- Stiff base of a two-person seat cushion that tips forward on hinges.
- The finished cushion is 420 mm fore and aft and 980 mm wide, with 45 mm corners, measured 15 mm below the board's underside. Its sides lean in 2 degrees. The 1 mm cover wraps the board's edge; foam is bonded on top.
- Datum: cushion centre, x forward. Support strips 20 mm wide lie under it at x = -196 and +198 mm, with an open hatch between.
- Two 3 mm steel hinge leaves lie against the underside, with holes for M6 screws at x = 173 mm, y = ±285 and ±315 mm. Nothing may stand up into the foam.
- Load: 1,780 N spread over the seat, 2.5 times on bumps.
- Damp from below. Yearly number: 400.

The board has to bridge 394 mm between the strips. Plywood 12 mm thick does it: 1,780 x 2.5 x 394 / 8 on a 976 mm wide section gives 9 MPa, well within plywood's strength. It is light, foam bonds to it, and a router cuts it without tooling.

I take the outline from the inside of the leaning cover at the board's top face. That makes it 416 x 976 mm with 43 mm corners, so the cover lies smoothly against the edge.

Wood screws would work loose as the seat is tipped each day, so the hinges screw into M6 T-nuts pressed in from above. Each has an 8 mm hole with a recess 20 mm wide and 1.5 mm deep, which sinks the flange flush under the foam. The load also pulls the flange onto the wood. Paint keeps out the damp.

The part in OpenSCAD (millimetres):

```openscad
// Cushion board.

$fn = 96;

SIDES = [-1, 1]; // right, left

T_NUT = [8, 19, 1.5];
UNDER = 15;
BOARD_T = 12;
COVER_T = 1;
CUSHION = [420, 980, 157];
CUSHION_AT = [812, 0];
SEAT_HINGES = [for (s = SIDES) [1030, s * 300]];
LEAF_HOLES = [-45, 28];
SEAT_SCREWS = [for (h = SEAT_HINGES, s = SIDES) h + [LEAF_HOLES[0], s * 15]];

inset = COVER_T + (UNDER + BOARD_T) * tan(2);
eps = 0.01;

module board() {
    r = 45 - inset;
    linear_extrude(BOARD_T)
        offset(r = r)
            square([CUSHION[0] - 2 * (inset + r), CUSHION[1] - 2 * (inset + r)], center = true);
}

module t_nut_hole() {
    translate([0, 0, -eps])
        cylinder(d = T_NUT[0], h = BOARD_T + 2 * eps);
    translate([0, 0, BOARD_T - T_NUT[2]])
        cylinder(d = T_NUT[1] + 1, h = T_NUT[2] + eps);
}

difference() {
    board();
    for (p = SEAT_SCREWS)
        translate(p - CUSHION_AT)
            t_nut_hole();
}
```
